Please hold the steering bearing in its bracket. Heights in mm from the bracket's underside, on the steering axis.

The bracket is 46 square, with its two outboard corners cut back by 8 for the wheel; stay inside that outline. Its bore is 41, with solid metal round it for threads. The bearing's outer ring, 41 outside and 33.2 inside, has its lower face at +1. An encoder ring, 35 across, turns below it from -5.5 to -2.5. Its reader mounts on the inboard side: a 5 nose that must look at the ring, and two M2 screws 14 apart. The turning yoke's face is at -9.5 and carries a felt ring, 40 x 35.2 and 2 thick, that wants squeezing by a quarter.

The wheel can tip the bearing with 28.5 N m. At full lock, 4 mm hardened pins on the yoke strike your sides, 17.5 off the axis, with up to 890 N. Sand is everywhere. Sixteen a year.

The felt sets the underside: squeezed to 1.5 mm on a face at -9.5, it needs a face at -8. The plate's top stays 0.2 mm short of the bracket, so the screws press a 1.2 mm high spigot on the bearing's ring and not on the bracket. That makes 7.8 mm of plate, milled from 6061 to the bracket's outline.

A 36 mm bore clears the encoder ring by 0.5 mm all round, and leaves the felt a 2 mm wide track.

At mid-side the bracket has only 2.5 mm of wall, so eight M3 screws stand in pairs in the corners, 23.4 mm from the axis. Tipping puts 4 × 28.5 / (8 × 0.0468) = 304 N on the worst one. Their 6 mm counterbores leave 0.8 mm to the edge.

The reader's holes open into the bore; its nose and screws close them. The pins strike plain flat sides. A hard blow will dent the aluminium, but 0.1 mm shifts the stop by only 0.3°.

The part in FreeCAD (millimetres):

```python
"""Bearing retainer."""

import math
import FreeCAD as App
import Part
from FreeCAD import Vector

UP = Vector(0, 0, 1)
MINUS_Y = Vector(0, -1, 0)
CLEAR = {2: 2.2, 2.5: 2.7, 3: 3.4, 4: 4.5}
RING_EDGE = 0.3


def holes(at, way, d, depth, counterbore=None):
    """Like holes: their mouths, the way the drill goes, diameter and depth; a counterbore."""
    tools = [Part.makeCylinder(d / 2, depth, p, way) for p in at]
    if counterbore:
        tools += [Part.makeCylinder(counterbore[0] / 2, counterbore[1], p, way) for p in at]
    return tools


def polar(r, angle):
    return r * math.cos(math.radians(angle)), r * math.sin(math.radians(angle))


def turned(profile):
    """Revolves a list of (diameter, z) about Z."""
    points = [Vector(d / 2, 0, z) for d, z in profile]
    section = Part.Face(Part.makePolygon(points + points[:1]))
    return section.revolve(Vector(0, 0, 0), UP, 360)


CROSSED_ROLLER = (25, 41, 8)  # bore, outside, width
READER_NOSE_D = 5
READER_SCREW = 7
FIT = 0.02  # gap all round the spigot, in the bracket's bore
BRACKET_W = 46
BRACKET_CORNER = 8
ROLLER_Z = 1  # the retainer's spigot fills the mouth of the bore
CLAMP_GAP = 0.2  # the plate stands off the bracket by this much, so that its screws press the bearing's outer ring
RETAINER_LOW, RETAINER_BORE, RETAINER_SCREW_R, RETAINER_SCREW_SPREAD = -8, 36, 23.4, 10  # a pair of screws in each corner
RETAINER_T = -CLAMP_GAP - RETAINER_LOW
RETAINER_HOLES = holes(
    [Vector(*polar(RETAINER_SCREW_R, 45 + 90 * k + s * RETAINER_SCREW_SPREAD), RETAINER_LOW) for k in range(4) for s in (-1, 1)],
    UP, CLEAR[3], RETAINER_T, counterbore=(6, 3.2))
MAGNET_D, MAGNET_T, MAGNET_Z = 35, 3, -5.5  # the ring turns inside the retainer, between the sealed bearing and a felt ring
READER_Z = MAGNET_Z + MAGNET_T / 2
RETAINER_NOSE_HOLE = holes([Vector(0, BRACKET_W / 2, READER_Z)], MINUS_Y, READER_NOSE_D, (BRACKET_W - MAGNET_D) / 2)
RETAINER_READER_HOLES = holes([Vector(s * READER_SCREW, BRACKET_W / 2, READER_Z) for s in (-1, 1)], MINUS_Y, 2, 7)  # right into the bore; the reader's screws close them


def bracket_outline(z):
    """The outer corners are cut back, for the wheel to swing past."""
    h, c = BRACKET_W / 2, BRACKET_CORNER
    points = [Vector(x, y, z) for x, y in [(-h + c, -h), (h - c, -h), (h, -h + c), (h, h), (-h, h), (-h, -h + c)]]
    return Part.Face(Part.makePolygon(points + points[:1]))


RETAINER_SPIGOT_D = CROSSED_ROLLER[1] - 2 * FIT

plate = bracket_outline(RETAINER_LOW).extrude(UP * RETAINER_T)
spigot = turned([(0, -CLAMP_GAP), (RETAINER_SPIGOT_D, -CLAMP_GAP), (RETAINER_SPIGOT_D, ROLLER_Z - RING_EDGE), (RETAINER_SPIGOT_D - 2 * RING_EDGE, ROLLER_Z), (0, ROLLER_Z)])
retainer = plate.fuse(spigot).removeSplitter()
bore = Part.makeCylinder(RETAINER_BORE / 2, ROLLER_Z - RETAINER_LOW + 2, Vector(0, 0, RETAINER_LOW - 1))
retainer = retainer.cut(bore)
for tool in RETAINER_HOLES + RETAINER_NOSE_HOLE + RETAINER_READER_HOLES:
    retainer = retainer.cut(tool)

result = retainer.removeSplitter()
Part.show(result)
```
